A service opening 396 wide and 434 mm high in the left wall of a laboratory oven needs a removable cover that lets the electrical column behind it cool by natural draught, while keeping fingers and drips out. Measured from the opening's centre, the wall has pilot holes for 3.5 mm tapping screws at 206 mm to each side, at mid-height and 225 mm above and below it, and an M5 earth stud will be welded inside the cover 192 mm below the centre, on flat metal. The parts inside give off about 25 W, nothing may stand out more than 10 mm from the wall, and the yearly need is 1,500.

Warm air rises, so the cover needs openings low and high, with flat metal between. I use 1.2 mm steel DC01 on a turret punch, which cuts the outline and holes and forms the louvres in one set-up with one louvre tool.

There are 24 louvres, each 80 x 12 mm, in two groups of 12 centred 127 mm below and above the middle. Each opens about 280 mm², so a group gives some 3,400 mm². Their hoods rise 5 mm from the sheet and open downward, so that drips run off, and the slots are under 4 mm high against fingers.

The sheet is 428 x 466 mm and laps the opening by 16 mm all round. Its six 4 mm holes lie 8 mm from the edges. The lowest louvres end 26 mm above the earth stud's centre. Powder coat protects the steel.

CAD program (CadQuery, mm):

```python
"""Side cover."""

import cadquery as cq

SHEET = 1.2
CLEAR = 4
COVER_W, COVER_H = 428, 466  # service cover on the left wall
COVER_SCREWS = [(u * (COVER_W / 2 - 8), v * (COVER_H / 2 - 8)) for u in (-1, 1) for v in (-1, 0, 1)]
LOUVRE_L, LOUVRE_W, LOUVRE_H, LOUVRE_PITCH, LOUVRE_ROWS = 80, 12, 5, 22, 4
LOUVRES = [(u, v + LOUVRE_PITCH * k) for u in (-110, 0, 110) for v in (-160, 94) for k in range(LOUVRE_ROWS)]


l, w, h = LOUVRE_L / 2, LOUVRE_W / 2, LOUVRE_H
hood = (
    cq.Workplane("YZ")
    .polyline([(-w, 0), (w, 0), (-w, h)])
    .close()
    .extrude(l, both=True)
    .intersect(
        cq.Workplane("XZ")
        .workplane(offset=w)
        .polyline([(-l, 0), (l, 0), (l - h, h), (h - l, h)])
        .close()
        .extrude(-2 * w)
    )
)
hoods = cq.Workplane("XY").pushPoints(LOUVRES).eachpoint(lambda loc: hood.val().moved(loc), True)

cover = (
    cq.Workplane("XY")
    .rect(COVER_W, COVER_H)
    .pushPoints(COVER_SCREWS)
    .circle(CLEAR / 2)
    .extrude(SHEET)
    .union(hoods.translate((0, 0, SHEET)))
    .cut(hoods)
)

result = cover
```
